- Job: worm wheel that drives a grinder's sliding table through a rack pinion on the same shaft.
- Datum: the worm's mid-plane on the wheel's axis, plus toward the housing's cover.
- Worm: hardened steel, module 3, single start, right-hand, 36 mm reference diameter, 46 long, its axis 90 mm away. Ratio 48:1.
- Shaft: 25 mm, light press fit. Shoulder at -21.8, retaining ring at +16. Key 8 x 7 x 28, centred at -3, standing 3 mm out of the shaft.
- Room: a 158 mm bore from -22 to +34.
- Load: 50 N m while the table slides; 129 N m at the motor's rated torque, and briefly 260 if the table jams.
- Motion: 18 rpm, under 3 seconds a stroke, both ways. The worm dips in oil.
- Needed: 60 a year.

A hardened worm slides along these teeth, so the wheel is phosphor bronze. Module 3 and 48 teeth give a 144 mm pitch circle, which fits the 90 mm centres.

The rim is 24 mm wide and throated to 150 mm, so the teeth wrap the worm and touch it along lines instead of at points. At 153 mm across its edges it clears the bore by 2.5 mm all round.

The blank is turned and bored, the curved teeth are milled on five axes, and the keyway is broached. For 60 wheels a year that avoids a special hob.

The 50 mm hub fills the shaft from shoulder to ring, 37.8 mm, so no spacer is needed and the whole key is covered. The key is the hardest-worked spot: 129 N m on a 12.5 mm radius is 10.3 kN, or about 170 MPa on 20 x 3 mm of bronze. Sliding takes only 67 MPa. A jam doubles the 170 for a moment and may mark the keyway, which I accept.

The part in FreeCAD (millimetres):

```python
"""Traverse wheel."""

import FreeCAD as App
import Part
from FreeCAD import Vector
from math import acos, asin, atan2, cos, degrees, hypot, pi, radians, sin, sqrt, tan

LEAD_IN = 0.5
WHEEL_BACKLASH = 0.16
UP = Vector(0, 0, 1)
KEYS = {8: (7, 4, 3.3)}  # DIN 6885 by width: height, depth in shaft, in hub

# Traverse worm
module, starts, teeth, d, width = 3, 1, 48, 36, 24
centres = (module * teeth + d) / 2
lead_angle = asin(module * starts / d)
lead = pi * d * tan(lead_angle)


def polar(r, angle, z):
    return Vector(r * cos(radians(angle)), r * sin(radians(angle)), z)


def led_bore(d, z0, z1):
    """A bore about z, with a lead-in at the ends that are open."""
    r = d / 2
    profile = [(0, z0), (0, z1), (r + LEAD_IN, z1), (r, z1 - LEAD_IN), (r, z0 + LEAD_IN), (r + LEAD_IN, z0), (0, z0)]
    face = Part.Face(Part.makePolygon([Vector(u, 0, v) for u, v in profile]))
    return face.revolve(Vector(0, 0, 0), UP, 360)


def worm_gap(height=0):
    """The width of a worm's groove, so far above its root."""
    return (module * (pi / 2 + 0.06) + (2 * height - 2.5 * module) * tan(radians(20))) / cos(lead_angle)


def wheel_flank(r, z, root, way):
    """In degrees, how far to one side the worm's thread sweeps through its wheel at a radius, on a plane z from the middle."""
    pitch, angles = lead / starts, []
    for turn in (acos(root / r) * k / 60 for k in range(-60, 61)):
        below = centres - r * cos(turn)
        thickness = pitch - worm_gap(hypot(below, z) - d / 2 + 1.25 * module) + WHEEL_BACKLASH * module / 2
        rolled = r * sin(turn) - lead * atan2(z, below) / (2 * pi) - way * thickness / 2
        angles.append(degrees(turn) - 360 * rolled / (pitch * teeth))
    return max(angles) if way > 0 else min(angles)


def spline(points):
    curve = Part.BSplineCurve()
    curve.interpolate(Points=points, Parameters=[float(k) for k in range(len(points))])
    return curve.toShape()


def worm_teeth(gap_at):
    """The throated rim of a worm's wheel, about z = 0: its teeth wrap the worm, and touch it along lines."""
    half, sections = width / 2, []
    rim, throat = module * (teeth / 2 + 1.5), d / 2 - module
    for z in ((half + 0.3) * k / 3 for k in range(-3, 4)):
        root = centres - sqrt((d / 2 + 1.25 * module) ** 2 - z ** 2)
        radii = [root + (rim + 0.3 - root) * (k / 8) ** 1.5 for k in range(9)]
        left, right = ([polar(r, wheel_flank(r, z, root, way), z) for r in radii] for way in (-1, 1))
        sections.append(Part.Wire([spline(left), Part.makeLine(left[-1], right[-1]),
                                   spline(right[::-1]), Part.makeLine(right[0], left[0])]))
    gap = Part.makeLoft(sections, True, False, False, 8)
    gaps = [gap.rotated(Vector(0, 0, 0), UP, gap_at + 360 * k / teeth) for k in range(teeth)]
    blank = Part.makeCylinder(rim, width, Vector(0, 0, -half))
    return blank.cut(Part.makeTorus(centres, throat)).cut(gaps)


wheel = worm_teeth(270)
wheel = wheel.fuse(Part.makeCylinder(25, 37.8, Vector(0, 0, -21.8)))
wheel = wheel.cut(led_bore(25, -21.8, 16))
wheel = wheel.cut(Part.makeBox(25 / 2 + KEYS[8][2], 8, 37.8, Vector(0, -4, -21.8)))

result = wheel
Part.show(result)
```
